Four rods on a 124 mm square clamp the barrels and covers of an air cylinder to its steel flange, outside the vacuum. Heights count from the flange's outer face: the flange is 19 mm thick, tapped M14 x 1.5 right through and bolted flat onto a plate, and at the far end the rod passes a 15.5 mm hole in a cover whose corner face lies at 339 mm, then takes a 2.5 mm washer and a cap nut threaded M14 x 1.5, 14 mm deep. The four share 29.8 kN at the rated 1.0 MPa and 47.7 kN at proof pressure, and switch brackets bored 14.5 mm slide along them; 480 rods a year are wanted.

Each rod carries a quarter of the load, 7.5 kN. On the 125 mm² of an M14 x 1.5 thread that is 60 MPa, and 95 MPa at proof, which C45 bears easily. Bright bar of 14.3 mm is close enough to the thread size to be sawn to 369.5 mm and threaded at the ends, with no long turning. It also fits the switch brackets as it comes. The rods are zinc plated.

The lower thread is 17 mm long and is screwed home on its run-out. It stops 2 mm short of the flange's underside, so it can't lift the flange off its plate.

The upper end enters the cap nut by 11 mm and leaves 3 mm free, so the nut clamps the cover before the rod can bottom in it. That thread is 22 mm long and starts 11 mm below the nut's seat. The nut can therefore pull down without meeting the thicker shank.

CAD program (CadQuery, mm):

```python
"""Tie rod, from its lower end: z = 0 lies 17 mm below the flange's outer face.

The Z_ heights count from a floor 228 mm below that face; only their differences matter here.
"""

import cadquery as cq

CHAMFER = 1
LONG_BARREL = 93
SHORT_BARREL = 51
COVER_H, LOWER_H, UPPER_H = 25, 25, 36
HEAD_CORNER_H = 16
TIE_D = 14.3
TIE_M = 14
TIE_IN_FLANGE, TIE_THREAD, TIE_IN_NUT = 17, 22, 11  # the lower thread is a stud's end, screwed home, its run-out counted in
TIE_WASHER_T = 2.5
FLANGE_T = 19
PLATE_T = 18
WALL_H = 125
LID_T = 26
CHUCK_T = 21
CHUCK_GAP = 4
POST_H = 15
Z_CHUCK = POST_H
Z_LID = Z_CHUCK + CHUCK_T + CHUCK_GAP
Z_WALL = Z_LID + LID_T
Z_PLATE = Z_WALL + WALL_H
Z_FLANGE = Z_PLATE + PLATE_T
Z_COVER = Z_FLANGE + FLANGE_T
Z_LOWER = Z_COVER + COVER_H + LONG_BARREL
Z_UPPER = Z_LOWER + LOWER_H + LONG_BARREL
Z_HEAD = Z_UPPER + UPPER_H + SHORT_BARREL
Z_CAP_NUT = Z_HEAD + HEAD_CORNER_H + TIE_WASHER_T
TIE_L = Z_CAP_NUT + TIE_IN_NUT - Z_COVER + TIE_IN_FLANGE


shank = (
    cq.Workplane("XY")
    .workplane(offset=TIE_IN_FLANGE)
    .circle(TIE_D / 2)
    .extrude(TIE_L - TIE_THREAD - TIE_IN_FLANGE)
)

rod = (
    cq.Workplane("XY")
    .circle(TIE_M / 2)
    .extrude(TIE_L)
    .edges("%CIRCLE")
    .chamfer(CHAMFER)
    .union(shank)
)

result = rod
```
